This lever clamps a steel funnel onto its base with one hand.

The funnel's foot, 56 mm across, has two opposite pivot pins, 5 mm in diameter and standing out 4 mm. The base has two equal pins 16 mm straight below them when the funnel is clamped. Closing must draw the funnel down by 0.7 mm against a gasket, which then pushes back with 115 N, or 126 N at 0.74 mm. It must stay shut by itself, and opening must let the funnel lift straight off.

A wave washer, 10 mm across and about 0.5 mm thick when pressed, sits on each pivot pin and should hold the lever open by friction. Above the pivots the funnel widens to 78 mm. Keep the hand force below 50 N. Autoclaved at 121 °C; 1,000 a year.

One strip of 1.5 mm stainless 304 makes both side plates and the handle. It is laser cut, bent at two knees and rolled into a loop of 20 mm radius, then tumbled.

Each side plate turns on a 5.2 mm hole and has a slot, open at the back, that hooks under the lower pin. The slot's lower edge is a ramp that draws the funnel down. Its end stops the pin 4° past dead centre, so the gasket itself holds the lever shut.

The ramp sits 0.1 mm higher than the pins' spacing alone would put it. The pivot pins are 0.2 mm smaller than their holes, and the gasket lifts the funnel by half of that, which would leave 0.6 mm and about 90 N. The higher ramp gives the 0.1 mm back, so the funnel comes down the full 0.7 mm and the gasket pushes with 115 N.

The load peaks at dead centre with 63 N per hook, 3.6 mm from the slot's end. The metal below the slot is 4.64 mm high, which gives 42 MPa.

The handle's end is about 53 mm from the pivots. I estimate 16 N at the hand, to be tested. As fitted, the plates stand 57.1 mm apart, 0.55 mm clear of the foot on each side. The loop is rolled slightly tighter, so they pinch the washers.

The model, in OpenSCAD:

```openscad
// Lever.

$fn = 180;

BEND_R = 2;
HOLDER_D = 56;
PIN_D = 5;
PIN_GAP = 16;
LEVER_T = 1.5;
LEVER_HALF = 29.3;
LEVER_BACK = -8;
LEVER_KNEE = 17;
LEVER_ANGLE = 25;
LOOP_R = 20;
LEVER_LOW = -23;
LEVER_BAND = 13;
LEVER_RAKE = 41;
LEVER_PAST = 4;

function unit(v) = v / norm(v);

// The arc of radius r that rounds corner p between its neighbours a and b.
function arc(a, p, b, r) =
    let (u = unit(a - p), v = unit(b - p),
         half = acos(u * v) / 2,
         c = p + unit(u + v) * r / sin(half),
         s = p + u * r / tan(half) - c,
         start = atan2(s.y, s.x),
         turn = (180 - 2 * half) * (cross(u, v) < 0 ? 1 : -1),
         n = max(2, ceil(abs(turn) * $fn / 360)))
    [for (i = [0:n]) c + r * [cos(start + turn * i / n), sin(start + turn * i / n)]];

// A polygon; a third number rounds that corner.
module shape(points) {
    n = len(points);
    xy = [for (p = points) [p[0], p[1]]];
    polygon([for (i = [0:n - 1])
        each len(points[i]) == 3
            ? arc(xy[(i + n - 1) % n], xy[i], xy[(i + 1) % n], points[i][2])
            : [xy[i]]]);
}

// The section of a bent sheet, from the corners of its middle line.
// The line is closed across its ends.
module folded(line, thickness) {
    difference() {
        offset(delta = thickness / 2) shape(line);
        offset(delta = -thickness / 2) shape(line);
    }
}

LEVER_APEX = LEVER_KNEE + LEVER_HALF / tan(LEVER_ANGLE);
LEVER_END = LEVER_BACK - LEVER_T; // past the back edge, so the side profile trims the closing wall
LEVER_LINE = [
    [LEVER_END, -LEVER_HALF],
    [LEVER_KNEE, -LEVER_HALF, BEND_R + LEVER_T / 2],
    [LEVER_APEX, 0, LOOP_R],
    [LEVER_KNEE, LEVER_HALF, BEND_R + LEVER_T / 2],
    [LEVER_END, LEVER_HALF]
];
LEVER_WAIST = 30;
PIVOT_HOLE = PIN_D + 0.2;

// A side plate about its pivot. The slot's lower edge is the ramp; its end is the stop.
function lever_side(waist, end) =
    let (top = LEVER_LOW + LEVER_BAND,
         ramp = -PIN_GAP * cos(LEVER_PAST) - PIN_D / 2 + (PIVOT_HOLE - PIN_D) / 2, // raised by what the pivots' play gives back
         stop = PIN_GAP * sin(LEVER_PAST) + PIN_D / 2)
    [[LEVER_BACK, LEVER_LOW, 1], [end, LEVER_LOW], [end, top], [waist, top, 10],
     [LEVER_BACK, top + (LEVER_WAIST - LEVER_BACK) * tan(LEVER_RAKE), 12],
     [LEVER_BACK, top, 1], [stop, top, 5.5], [stop, ramp, PIN_D / 2], [LEVER_BACK, ramp, 1.5]];

difference() {
    intersection() {
        linear_extrude(2 * (-LEVER_LOW + 1), center = true)
            folded(LEVER_LINE, LEVER_T);
        rotate([90, 0, 0])
            linear_extrude(2 * HOLDER_D, center = true)
                shape(lever_side(LEVER_WAIST, LEVER_APEX));
    }
    rotate([90, 0, 0])
        cylinder(h = 2 * HOLDER_D, d = PIVOT_HOLE, center = true);
}
```
